Four posts hold the lid of a robot's travelling electrical cabinet, so 2,400 are used a year. Each stands on the cabinet's steel floor over an M6 stud that projects 10.2 mm, and also clamps the floor there. The lid rests on the post's top, 261.2 mm above the floor, and is held by an M6 screw that reaches 11.4 mm down. Someone may lean on the lid at one corner with 200 N. Around the axis 13 mm are free, but at the foot of two posts only 8.7 mm, beside the head of a floor screw, and higher up at one of these only 7.5 mm, where the pressure switches in the cabinet's wall stand beside it. The posts must be tightened by spanner in a dry cabinet.

A hexagon bar brings its own spanner flats, so the post needs only sawing to 261.2 mm and a thread in each end. Bar of 12 mm across flats leaves 3 mm of metal beside an M6 thread and turns within the free space: its corners lie 6.9 mm from the axis, and so pass the pressure switches by 0.6 mm. A spanner's head is wider, but finds room at the post's top, which stands over 40 mm above the switches.

As a column fixed only at its foot it would buckle at π² x 69,000 x 1,247 / (2 x 261)² = 3.1 kN, fifteen times the hand's 200 N. Aluminium 6061 is therefore strong enough; it saws and taps quickly and needs no coating in a dry cabinet.

Both threads are 16 mm deep, more than stud or screw reaches, so neither bottoms before it clamps. The two ends are alike, and the post can't be fitted upside down.

The model, in CadQuery:

```python
"""Pillar."""

import math
import cadquery as cq

PITCH = {3: 0.5, 4: 0.7, 5: 0.8, 6: 1, 8: 1.25, 10: 1.5}
BAR = 4.76
CROSS_H = 80
CABINET_TOP = 330
CABINET_FLOOR = CROSS_H + BAR


def tapped(places, m, depth):
    """Threads below the places; a blind one has its core drilled on by 2.5 pitches."""
    return places.cboreHole(round(m - PITCH[m], 1), m, depth, depth + 2.5 * PITCH[m])


PILLAR_FLATS = 12
LID_SEAT = 16
PILLAR_L = CABINET_TOP + LID_SEAT - CABINET_FLOOR

pillar = cq.Workplane("XY").polygon(6, 2 * PILLAR_FLATS / math.sqrt(3)).extrude(PILLAR_L)
pillar = tapped(pillar.faces(">Z").workplane(origin=(0, 0, PILLAR_L)), 6, 16)
pillar = tapped(pillar.faces("<Z").workplane(origin=(0, 0, 0)), 6, 16)

result = pillar
```
